In a drone's folding arm, five cables must stay fast at the arm's root while they slide freely on the frame's side of the hinge. Two identical grips, one behind the other, hold them in a round metal bore of 34 mm with 12 mm of straight length. Four power cables are 8 mm across and stand at the corners of a 14 mm square round the bore's axis; a 6 mm signal cable runs in the middle. Each fold drags on the cables, by hand and slowly. Rain and dust should not get past into the arm. The cables are threaded in before their ends are fitted. Air temperature is -20 to 55 °C, and 2,400 grips are needed a year.

Holding and sealing are the same job here: rubber squeezed round each cable and against the bore. EPDM stands weather and cold.

The grip is a flat disc, so a steel-rule die cuts outline and holes from sheet in one stroke. At 3 mm thick, two discs take up 6 of the 12 mm available.

The disc is 35 mm across, 1 mm more than the bore, and is meant to stay in by its own pressure. The holes are smaller than their cables by the same 1 mm: four of 7 mm at ±7 mm each way, and one of 5 mm in the middle. Between the middle hole and the others 3.9 mm of rubber remains, and 4.1 mm between the outer holes and the rim. A squeeze of 0.4 mm would be too small for the process: a steel-rule die holds only about ±0.4 mm in rubber this thick, so a disc could come out at 34.0 mm or a power cable's hole at 8.0 mm, and then neither would grip or seal. With 1 mm, the worst cut still leaves 0.6 mm. Squeezed so far, each disc thickens to about 3.5 mm, and two still fit in the 12 mm. No slits are needed, because bare cable ends can be pushed through, and an uncut disc seals better.

The model, in CadQuery:

```python
"""Cable grip. Rubber disc in the bore at the arm's root; the arm's cables are threaded through it before their lugs are crimped on."""

import cadquery as cq

CABLE_BORE = 34
ARM_CABLE = 8
SIGNAL_CABLE = 6
CABLE_SQUEEZE = 1                               # a steel-rule die may take 0.4 of it
GRIP_T = 3
GRIP_POWER = 7

CORNERS = [(1, -1), (-1, -1), (1, 1), (-1, 1)]

result = (
    cq.Workplane("XY")
    .circle((CABLE_BORE + CABLE_SQUEEZE) / 2)
    .extrude(GRIP_T)
    .pushPoints([(sx * GRIP_POWER, sy * GRIP_POWER) for sx, sy in CORNERS])
    .circle((ARM_CABLE - CABLE_SQUEEZE) / 2)
    .cutThruAll()
    .pushPoints([(0, 0)])
    .circle((SIGNAL_CABLE - CABLE_SQUEEZE) / 2)
    .cutThruAll()
)
```
